The posts of a small press frame are steel tubes, 20 mm outside with a 1.5 mm wall, each squeezed between painted steel sheets by an M8 rod that runs through it and is tightened to 5.6 kN. Each tube end needs a plug that centres the post on the rod and spreads the clamp load round the sheet's 9 mm rod hole, so that the paint bears no more than 30 MPa. The rod is pushed in blind from the far end and must find its way out; the plug has to stay in the tube during handling, and with four to a press 40,000 are needed a year.

A bare tube end has only 87 mm² and would press on the paint with 64 MPa. A flange of the full 20 mm, 2 mm thick, leaves 250 mm² round the 9 mm hole and brings this down to 22 MPa.

At 40,000 a year the plug is cold headed from C10C wire, which wastes little metal and asks for a shape without undercuts. The 6 mm long body is 17.1 mm across, 0.1 mm over the tube's bore, and is knurled to bite when pressed in. A 0.5 mm chamfer starts it.

The 8.4 mm bore holds the post within 0.2 mm of the rod. At its inner end it opens in a 90 degree funnel to 16 mm, to catch every rod coming down the tube. The rod's end is 7 mm across inside its 0.5 mm chamfer, and a rod leaning on the tube's wall is 4.5 mm off centre, so its end reaches out 8 mm, just to the funnel's edge. A 13.4 mm funnel would take it only up to 3.2 mm off centre, and the leaning rod would butt on the flat rim round it. The 16 mm funnel leaves a rim of only 0.05 mm inside the body's chamfer, and still 4.2 mm of straight bore. The plug is powder coated together with the post.

The part in OpenSCAD (millimetres):

```openscad
// Post plug.

$fn = 96;

POST_D = 20;
POST_WALL = 1.5;
PLUG_L = 8;  // a plug in each end centres the post on its rod and spreads the clamp load
PLUG_FLANGE = 2;
PLUG_BORE = 8.4;
PLUG_FUNNEL = 3.8;  // the funnel leads the rod in, even one leaning on the tube's wall
PLUG_TIGHT = 0.1;
EDGE = 0.5;  // broken edges
PLUG_D = POST_D - 2 * POST_WALL + PLUG_TIGHT;

module plug() {
    top = PLUG_L - PLUG_FLANGE;

    rotate_extrude()
        polygon([
            [PLUG_BORE / 2, -PLUG_FLANGE],
            [POST_D / 2, -PLUG_FLANGE],
            [POST_D / 2, 0],
            [PLUG_D / 2, 0],
            [PLUG_D / 2, top - EDGE],
            [PLUG_D / 2 - EDGE, top],
            [PLUG_BORE / 2 + PLUG_FUNNEL, top],
            [PLUG_BORE / 2, top - PLUG_FUNNEL],
        ]);
}

plug();
```
